Behind a robot mower a brush, 190 mm across and 340 wide, throws clippings up and back into a bin. This part stands in front of the brush and leads them upward. Datum is the brush's axis. The part hangs between two side plates 352 mm apart, with 3.5 mm thread-forming screws through them at two points each: 84.5 mm ahead and 60 above, and 71 ahead and 84 above. When shut, the bin leans on it with two arms, 95 to 98 mm either side of the middle, at 152 to 162 mm above the axis and 65.5 ahead; in jolts each presses forward with about 160 N. Further up, at 206 mm, the arms cross over it. Two housings, from 103 mm outward on each side, have rear walls 72 mm ahead. Wet grass; 50,000 a year.

Clippings stick wherever the gap to the brush widens suddenly, so the wall follows the bristles from below the axis to above it, 4 to 10 mm away, and then rises straight to 202 mm, just under the arms. It bends on large radii. I mould it in glass-filled polypropylene: wet grass doesn't soften it, and the glass keeps a 352 mm span straight.

The wall is 2.5 mm thick. Five ribs on its front, 6 mm high, stiffen the curved part between the side plates. At each end two small blocks take the screws; their holes run along the part, so the mould needs a slide at each end.

The bin's arms would push a bare wall in. Its front face there is 4 mm behind the housings, so I put two short ribs at each arm, level with the edges of the contact, which close that gap to 0.1 mm. The 160 N then goes into the housings.

CAD program (FreeCAD, mm):

```python
"""Hood.

x is the mower's left, y its rear, z up; the brush's axis lies along x at y = 238, z = 116.
"""

import math

import FreeCAD as App
import Part
from FreeCAD import Vector

WALL = 2.5                        # covers
PILOT = {2.2: 1.8, 2.9: 2.3, 3.5: 2.8, 4.2: 3.3}    # thread-forming screw: cored hole
SPLIT_X = 122.6
OUTER_X = 176
SIDE_SPLIT = [(-25, 162, 12), (46, 362, 14), (72, 370, 30), (166, 372, 12), (166, 215, 12), (95, 162, 12)]
INNER_SPLIT = [(-2.99, 224, 5), *SIDE_SPLIT[1:4], (166, 224, 5)]
HOOD = [(138, 78), (134, 120), (146, 162), (170, 196), (170, 318)]
HOOD_SCREWS = [(153.5, 176), (167, 200)]
ARM_X = 95
ARM_TOE = (268, 278)


def tan(degrees):
    return math.tan(math.radians(degrees))


def outline(corners, x=0, inset=0):
    """A closed line through rounded corners (y, z, r), clockwise seen from +x, moved inward by inset."""
    points = [Vector(x, c[0], c[1]) for c in corners]
    bends = []
    for k, p in enumerate(points):
        a = (p - points[k - 1]).normalize()
        b = (points[(k + 1) % len(points)] - p).normalize()
        p = p + Vector(0, a.z + b.z, -a.y - b.y) * (inset / (1 + a.dot(b)))
        r, half = corners[k][2], a.getAngle(b) / 2
        if r:
            r = max(r + math.copysign(1, a.cross(b).x) * inset, 0.4)
        bends.append((p - a * (r * math.tan(half)),
                      p + (b - a).normalize() * (r * (1 / math.cos(half) - 1)),
                      p + b * (r * math.tan(half))))
    edges = []
    for bend, following in zip(bends, bends[1:] + bends[:1]):
        if (bend[0] - bend[2]).Length > 1e-6:
            edges.append(Part.Arc(*bend).toShape())
        edges.append(Part.LineSegment(bend[2], following[0]).toShape())
    return Part.Wire(edges)


def pilot(screw, mouth, bottom, at):
    """The cored, drafted hole for a thread-forming screw, running along -x from mouth to bottom."""
    depth = mouth - bottom
    r = (PILOT[screw] + 0.15) / 2 - depth * tan(0.7)
    length = depth + 0.5
    return Part.makeCone(r + length * tan(0.7), r, length, Vector(mouth + 0.5, *at), Vector(-1, 0, 0))


def rib(x0, x1, z0, z1, y0, y1, draft=0.6):
    """A drafted rib, rooted at y0."""
    wires = []
    for y, inset in ((y0, 0), (y1, abs(y1 - y0) * tan(draft))):
        a, b, c, d = x0 + inset, x1 - inset, z0 + inset, z1 - inset
        wires.append(Part.makePolygon([Vector(a, y, c), Vector(b, y, c), Vector(b, y, d), Vector(a, y, d), Vector(a, y, c)]))
    return Part.makeLoft(wires, True, True)


def pair(*solids):
    """The solids and their mirror images about x = 0."""
    return [*solids, *[s.mirror(Vector(0, 0, 0), Vector(1, 0, 0)) for s in solids]]


def hood_body(inset, half=300):
    """All that lies behind the hood's front face."""
    (y0, z0), *bends, (y1, z1) = HOOD
    corners = [(y0 + 2, z0 - 21, 0), *[(*p, 40) for p in bends], (y1, z1 + 20, 0), (300, z1 + 20, 0), (300, z0 - 21, 0)]
    return Part.Face(outline(corners, -half, inset)).extrude(Vector(2 * half, 0, 0))


def make_hood():
    """Leads the clippings over the brush into the bin."""
    z0, z1 = HOOD[0][1], HOOD[-1][1]
    hood = hood_body(0, OUTER_X).common(Part.makeBox(400, 100, z1 - z0, Vector(-200, 100, z0)))
    bosses = pair(*[Part.makeBox(13, 175 - (y - 3.3), 6.4, Vector(OUTER_X - 13, y - 3.3, z - 3.2)) for y, z in HOOD_SCREWS])
    front = hood_body(-6)
    ribs = [rib(x - 1.4, x + 1.4, 100, 198, 175, 128).common(front) for x in (-130, -65, 0, 65, 130)]
    # where the bin's arms stop, ribs back the hood against the inner housings
    stops = pair(*[rib(ARM_X - 4, SPLIT_X - 5, z - 1, z + 1, HOOD[-1][0] + 1, INNER_SPLIT[-1][0] + 0.1) for z in ARM_TOE])
    hood = hood.multiFuse(bosses + ribs + stops).removeSplitter()
    hood = hood.cut(hood_body(WALL))
    for hole in pair(*[pilot(3.5, OUTER_X, OUTER_X - 11, p) for p in HOOD_SCREWS]):
        hood = hood.cut(hole)
    return hood.removeSplitter()


result = make_hood()
Part.show(result)
```
